The belt that bends a robot's wrist is long, with 315 mm between its shafts, and could walk off the open end of the motor's pulley. Design the piece that stops it there and also keeps the pulley on its shaft. It is put on last, after the belt.

Datum is the pulley's open end face. The toothed part is 24.3 mm across. The 8 mm shaft ends 0.5 mm below that face and has an M3 thread at least 6 mm deep. The belt's near edge runs 1.75 mm below the face, and the belt's back is 13.9 mm from the axis.

The pulley turns at up to 5,400 rpm in both directions. The belt's edge may rub on your piece, so nothing sharp may face it. The space is closed and dry, but is opened for service in a damp booth. Make it for 300 robots a year, one each.

One flat disc does both jobs. Clamped by a screw into the shaft's end, it bears on the pulley's face, because the shaft stops 0.5 mm short. So it presses the pulley home, and its rim stands beside the belt.

The disc is 30 mm across. Its rim is 15 mm from the axis, 1.1 mm above the belt's back, so the belt can't climb over it. The single 3.4 mm hole in the middle clears M3.

It is 2 mm thick. An M3 × 8 screw then enters the shaft by 8 − 2 − 0.5 = 5.5 mm, within the thread's depth.

Sheet steel DC01 is laser-cut to the outline, with no bends. The cut leaves a sharp rim just where the belt may rub, so the discs are tumbled until the rim is round. Zinc plating keeps rust off when the cover is open.

The part in FreeCAD (millimetres):

```python
"""Pitch belt flange. It holds the pitch motor's pulley on its shaft, and is its second flange, which keeps the long belt on."""

import math

import FreeCAD as App
import Part
from FreeCAD import Vector

CLEARANCE = {3: 3.4, 4: 4.5, 5: 5.5, 6: 6.6, 8: 9, 10: 11, 16: 18}

SERVO_40_END_SCREW = 3
BELT_PITCH = 5
PITCH_LINE = 0.57
PITCH_TEETH = (16, 32)
BELT_FLANGE_T = 2


def tip_radius(teeth):
    return teeth * BELT_PITCH / math.tau - PITCH_LINE


def flange_radius(teeth):
    return round(tip_radius(teeth) + 3)


def pitch_belt_flange():
    flange = Part.makeCylinder(flange_radius(PITCH_TEETH[0]), BELT_FLANGE_T)
    hole = Part.makeCylinder(CLEARANCE[SERVO_40_END_SCREW] / 2, BELT_FLANGE_T + 2, Vector(0, 0, -1))
    return flange.cut(hole)


result = pitch_belt_flange()
Part.show(result)
```
